A carbon tail boom, 25 mm outside and 24 inside, plugs into a socket under the wing and must connect its wiring as it goes in. Design the fitting for its front end.

Datum: the tube's front edge, on its axis.

- The socket is 25.3 mm in bore and ends 12 mm ahead of the datum.
- An electrical connector, 16 wide, 8 high and 8 long, is bonded in with its face 12 mm ahead, centred 2.5 mm above the axis. Three thin leads go from it back into the tube.
- An M3 lock screw comes up from below, 6 mm ahead. It needs a 4 mm long threaded insert, pressed into a 4 mm hole. Its tip ends 7 mm below the axis.

The screw keeps the boom from sliding out. Half the tail weighs 0.215 kg, and 0.275 kg with the 60 g of trim washers that a heavy camera calls for, so at 4 g it pulls up to 10.8 N. The fitting is bonded into the tube and stays there. Yearly need: 120.

The load is small; the shape is the difficulty, with a connector, an insert and a lead passage inside 25 mm. At 120 a year a mould wouldn't pay, so it is sintered in PA12.

The front 12 mm have the tube's own 25 mm diameter, so that tube and fitting enter the socket as one. A 1 mm chamfer leads them in. Behind that, a spigot of 23.7 mm reaches 12 mm into the tube, with 0.15 mm of glue all round. Its bond of π x 23.7 x 12 = 890 mm² makes nothing of 10.8 N.

Walls are 1 mm at the head and 0.8 mm at the spigot. The front wall is 2 mm, with a window of 16.3 x 8.3 mm in which the connector is bonded. A 7.5 mm boss below gives the insert 5 mm of depth and 1.75 mm of wall. The rear is fully open, for the leads and for the loose powder.

CAD program (build123d, mm):

```python
"""Boom end. Bonded into the boom's front end; it carries the connector and the insert of the lock screw."""

from build123d import *

BOND = 0.15  # glue line, and the play on each side in a printed socket
PRINT_WALL = 0.8
LOW = (Align.CENTER, Align.CENTER, Align.MIN)
BOOM_PLUG = (16, 8, 8)
BOOM_D = 25
BOOM_BORE = 24
BOOM_NOSE = 12
BOOM_PLUG_Z = 2.5


def slab(x=(-999, 999), y=(-999, 999), z=(-999, 999), mode=Mode.ADD):
    """A box between limits."""
    with Locations((min(x), min(y), min(z))):
        return Box(*(max(v) - min(v) for v in (x, y, z)), align=Align.MIN, mode=mode)


def rod(d, start, end, mode=Mode.ADD):
    """A cylinder from one point to another."""
    way = Vector(end) - Vector(start)
    with Locations(Plane(start, z_dir=way).location):
        return Cylinder(d / 2, way.length, align=LOW, mode=mode)


def turned(outline, axis=Axis.Z):
    """A solid of revolution from (radius, length) points, about Z or Y."""
    with BuildPart() as body:
        with BuildSketch(Plane.XZ if axis == Axis.Z else Plane.XY):
            Polygon(*outline, align=None)
        revolve(axis=axis)
    return body.part


r, inner, (wide, high, _), y = BOOM_D / 2, BOOM_BORE / 2 - BOND, BOOM_PLUG, -BOOM_NOSE / 2
with BuildPart() as end:
    add(turned([
        (0, -BOOM_NOSE), (r - 1, -BOOM_NOSE), (r, 1 - BOOM_NOSE), (r, 0), (inner, 0), (inner, 12), (inner - PRINT_WALL, 12), (inner - PRINT_WALL, -1),
        (r - 1, -2), (r - 1, 2 - BOOM_NOSE), (0, 2 - BOOM_NOSE),
    ], Axis.Y))
    rod(7.5, (0, y, 1 - r), (0, y, 5 - r))
    rod(4, (0, y, -r), (0, y, 5 - r), Mode.SUBTRACT)
    slab((-wide / 2 - BOND, wide / 2 + BOND), z=(BOOM_PLUG_Z - high / 2 - BOND, BOOM_PLUG_Z + high / 2 + BOND), mode=Mode.SUBTRACT)

result = end.part
```
